- Caps a robot's square mast and carries two cameras: one on top that tilts, one on its front.
- Datum: the mast's axis and top end. The mast is 95 mm square outside, with M4 nuts in all four walls at −33 mm. Openings in its walls reach up to −59 mm and stay clear.
- Top camera, 3 kg: its flat underside lies at +125 mm when level. An angle foot under it bears on the inside of the right wall, 48 mm from the axis. It has two M6 nuts: the pivot, 34 mm ahead of the axis at +109 mm, and a clamp 55 mm from it, 38° below level toward the rear. It must tip from level to 13° down.
- Front camera, 0.5 kg: centred at +37 mm, three M3 screws on a 96 mm circle, one at the top. Its cable neck moves in a 72 mm bore.
- A lead with a 15 mm plug leaves at the rear. Indoors; 40 a year.

1. *Stock.* A 100 mm square tube with 2 mm walls is 96 mm inside, so it slides over the mast with 0.5 mm a side and gives the angle foot its wall at 48 mm. Sawn 6063 needs only holes and one slot; a welded box would need jigs and grinding.
2. *Lower end.* The tube reaches 53 mm down the mast and stops 6 mm above the openings. One M4 screw in each wall holds it.
3. *Upper end.* It stops at +121 mm, 12 mm above the pivot. At 15° down the camera's underside passes the front edge with 0.3 mm to spare, so a tube 1 mm longer would cut the tilt short.
4. *Tilt.* A 6.1 mm hole takes the pivot. A slot of the same width, curved at 55 mm radius, lets the clamp screw travel from 2° up to 15° down.
5. *Front.* The 72 mm hole begins 1 mm above the mast's end, so the mast doesn't block the neck. Three holes take pressed-in M3 nuts.
6. *Rear.* A 20 mm hole holds a grommet that passes the plug.

The model, in CadQuery:

```python
"""Head sleeve. It stands on z = 0, which is 53 mm below the mast's end; the mast's axis is z, and the front faces -x.

The constants' heights count from the robot's floor, where the mast ends at 1350; MAST_X and PIVOT_X count from its rear axle.
"""

import math
import cadquery as cq

CLEAR = {3: 3.4, 4: 4.5, 5: 5.5, 6: 6.6, 8: 8.2}
CLINCH = {3: (4.2, 6.3, 1.5), 4: (5.4, 7.9, 2), 5: (6.4, 8.7, 2), 6: (8.75, 11, 4)}  # hole, body, height of a self-clinching nut
MAST_X = 22
MAST_R = 3
SLEEVE, SLEEVE_WALL, SLEEVE_Z, SLEEVE_TOP, SLEEVE_SCREW_Z = 100, 2, 1297, 1471, 1317
GROMMET_Y = -25
GROMMET_Z = 1375
GROMMET_HOLE = 20
TURRET_Z = 1387
TURRET_HOLE = 72
BASE_CIRCLE = 96
PIVOT_X, PIVOT_Z, CLAMP_R, CLAMP_ANGLE, TILT_UP, TILT_DOWN = -12, 1459, 55, -38, 2, 15


def polar(r, degrees):
    return r * math.cos(math.radians(degrees)), r * math.sin(math.radians(degrees))


def shifted(points, by):
    return [(x + by[0], y + by[1]) for x, y in points]


def square_tube(side, wall, r, length):
    inside = side - 2 * wall
    bore = cq.Workplane("XY").rect(inside, inside).extrude(length).edges("|Z").fillet(r - wall)
    return cq.Workplane("XY").rect(side, side).extrude(length).edges("|Z").fillet(r).cut(bore)


def wall_holes(d, points, angle):
    """Cutters through a wall of the sleeve, y up. Angle 0 is the left wall, 90 the rear."""
    return (
        cq.Workplane("XZ")
        .workplane(offset=SLEEVE / 2)
        .pushPoints(points)
        .circle(d / 2)
        .extrude(-SLEEVE_WALL)
        .rotate((0, 0, 0), (0, 0, 1), angle)
    )


TURRET_SCREWS = [polar(BASE_CIRCLE / 2, a) for a in (90, 210, 330)]


def clamp_slot():
    """The curved slot in the sleeve's right wall, about the head's pivot, seen from the left."""
    start, middle, end = [CLAMP_ANGLE + a for a in (-TILT_UP, 0, TILT_DOWN)]
    outer, inner = CLAMP_R + 6.1 / 2, CLAMP_R - 6.1 / 2
    return (
        cq.Workplane("XZ", origin=(PIVOT_X - MAST_X, SLEEVE / 2, PIVOT_Z - SLEEVE_Z))
        .moveTo(*polar(outer, start))
        .threePointArc(polar(outer, middle), polar(outer, end))
        .tangentArcPoint(polar(inner, end), relative=False)
        .threePointArc(polar(inner, middle), polar(inner, start))
        .tangentArcPoint(polar(outer, start), relative=False)
        .close()
        .extrude(SLEEVE_WALL)
    )


front, rear, right = 270, 90, 180
head = square_tube(SLEEVE, SLEEVE_WALL, MAST_R, SLEEVE_TOP - SLEEVE_Z)
for angle in range(0, 360, 90):
    head = head.cut(wall_holes(CLEAR[4], [(0, SLEEVE_SCREW_Z - SLEEVE_Z)], angle))
head = (
    head.cut(wall_holes(TURRET_HOLE, [(0, TURRET_Z - SLEEVE_Z)], front))
    .cut(wall_holes(CLINCH[3][0], shifted(TURRET_SCREWS, (0, TURRET_Z - SLEEVE_Z)), front))
    .cut(wall_holes(GROMMET_HOLE, [(GROMMET_Y, GROMMET_Z - SLEEVE_Z)], rear))
    .cut(wall_holes(6.1, [(MAST_X - PIVOT_X, PIVOT_Z - SLEEVE_Z)], right))
    .cut(clamp_slot())
)

result = head
```
